Two rods, one on each side, connect a sliding nut to the lever that raises a crawler's camera. I need 300 a year.

Each rod joins a 5 mm pin on the nut to a 5 mm pin on the lever, 32 mm from centre to centre. The nut's pin is bronze and the lever's is steel; neither has a head or a groove. The nut's pin stands out 2.6 mm and the lever's 2.5 mm, the last 0.5 mm of it chamfered. The rod has a slot 2.8 mm wide to run in, with the nut and lever on its inner side and a fixed aluminium wall on the outer. It swings about 6 degrees in the slot while the lever turns through 70, a few thousand times in its life. The camera's weight pulls with 135 N on each rod, and a jammed arm with 300 N. The space is sealed and dry.

The pins have nothing to hold a clip, but the slot's wall can do that job. At 2.5 mm thick the rod has 0.3 mm of play in its 2.8 mm slot and cannot leave its pins, so there are no clips to fit.

The eyes are 8 mm across with 5.05 mm reamed holes, which leaves 1.47 mm of wall. With a jammed arm the net section carries 300 / (2 x 1.47 x 2.5) = 41 N/mm², and the lever's pin, which bears on only 1.7 mm of the hole when the rod lies against the wall, presses with 300 / (5 x 1.7) = 35 N/mm². Both are low for heat-treated 42CrMo4; the hard steel is there for wear in the holes. The bar between the eyes is 6.4 wide and blends into them with 4.2 mm radii, which suits an ordinary end mill. The rod is milled from flat bar, and both eyes are drilled and reamed with the two rods of a pair clamped together, so that their centres match and the pair share the load.

The part in build123d (millimetres):

```python
"""Lift rod."""

from build123d import *

ROD_L = 32
ROD_T = 2.5
ROD_W = 6.4
ROD_EYE = 4
ROD_PIN_D = 5

with BuildPart() as rod:
    with BuildSketch() as side:
        with Locations((0, 0), (ROD_L, 0)):
            Circle(ROD_EYE)
        Rectangle(ROD_L, ROD_W, align=(Align.MIN, Align.CENTER))
        fillet([v for v in side.vertices() if abs(abs(v.Y) - ROD_W / 2) < 0.01], 4.2)
    extrude(amount=ROD_T)
    with Locations((0, 0, ROD_T), (ROD_L, 0, ROD_T)):
        Hole(ROD_PIN_D / 2 + 0.025, ROD_T)

result = rod.part
```
